A wheeled steam cleaner weighs 95 kg full. At the rear it stands on two swivel castors, which need a member across the open underside of its sheet-steel base.

Datum: midway between the castors, on the top face of their plates.
- Castor centres 165 mm to each side; each plate has four M8 holes, 80 mm apart across the unit and 60 along it.
- Each wheel bears on the floor 30 mm from its castor's centre, in any direction as it swivels.
- The base's side walls, 2 mm steel, have their inner faces 218 mm to each side. The rear wall's inner face is 52 mm behind.
- Other fittings leave 40 mm of height above the datum.
- Three M6 screws in the deck above, at 0 and 107 mm to each side and 26 mm behind, are driven from below after this part is in.
- Coming off a kerb, one castor may take the whole weight, rounded up to 950 N.
- Wet floors and detergent. 120 a year.

One castor with 950 N, its wheel swivelled inward to 83 mm from the side wall, bends a 436 mm span with 950 × 83 × 353/436 = 64 N m. A flat strip 100 × 3 mm would reach 64,000/150 = 427 MPa, beyond the 235 MPa yield of S235. Two lips, 30 mm high overall, turn it into a channel of about 1,450 mm³ and bring that down to 44 MPa, and they fit under the 40 mm limit. A wheel swivelled fore or aft loads one lip more than the other; if one lip and its half of the web took all 64 N m, they would reach 88 MPa.

It is laser-cut from 3 mm S235 and folded, which needs no tooling, then welded between the side walls and painted with the base. The 100 mm width holds the 60 mm bolt pattern clear of both bends. The length is 435.8 mm, so it drops between the walls with 0.1 mm at each end for the weld. The castor holes are 9 mm, and three 14 mm holes let a driver up to the deck screws.

The part in CadQuery (millimetres):

```python
"""Castor bridge. A channel across the base"""

import cadquery as cq

BASE_W = 440
BASE_D = 640
BASE_T = 2
PLATE_T = 3
GAP = 0.2
CLEAR = {3: 3.4, 4: 4.5, 5: 5.5, 6: 6.6, 8: 9}
FLANGE = 30
DRIVER_HOLE = 14
CASTOR_X = 165
CASTOR_Y = 586
CASTOR_HOLES = (80, 60)
BRIDGE_W = 100

REAR_FEET = [(x, BASE_D - 28) for x in (-107, 0, 107)]
CASTOR_BOLTS = [
    (side * CASTOR_X + i * CASTOR_HOLES[0] / 2, CASTOR_Y + j * CASTOR_HOLES[1] / 2)
    for side in (1, -1)
    for i in (-1, 1)
    for j in (-1, 1)
]


def channel(width, height, radius):
    """A solid bar along x, standing on z = 0, with its two lower long edges rounded."""
    return (
        cq.Workplane("XY")
        .box(2 * half, width, height, centered=(True, True, False))
        .edges("|X and <Z")
        .fillet(radius)
    )


half = BASE_W / 2 - BASE_T - GAP / 2

# folded sheet, with an inner radius of one thickness
bridge = channel(BRIDGE_W, FLANGE, 2 * PLATE_T).cut(
    channel(BRIDGE_W - 2 * PLATE_T, FLANGE, PLATE_T).translate((0, 0, PLATE_T))
)
bridge = (
    bridge.copyWorkplane(cq.Workplane("XY"))
    .pushPoints([(x, y - CASTOR_Y) for x, y in CASTOR_BOLTS])
    .circle(CLEAR[8] / 2)
    .cutBlind(PLATE_T)
)
bridge = (
    bridge.copyWorkplane(cq.Workplane("XY"))
    .pushPoints([(x, y - CASTOR_Y) for x, y in REAR_FEET])
    .circle(DRIVER_HOLE / 2)
    .cutBlind(PLATE_T)  # lets a driver up to the deck screws
)

result = bridge
```
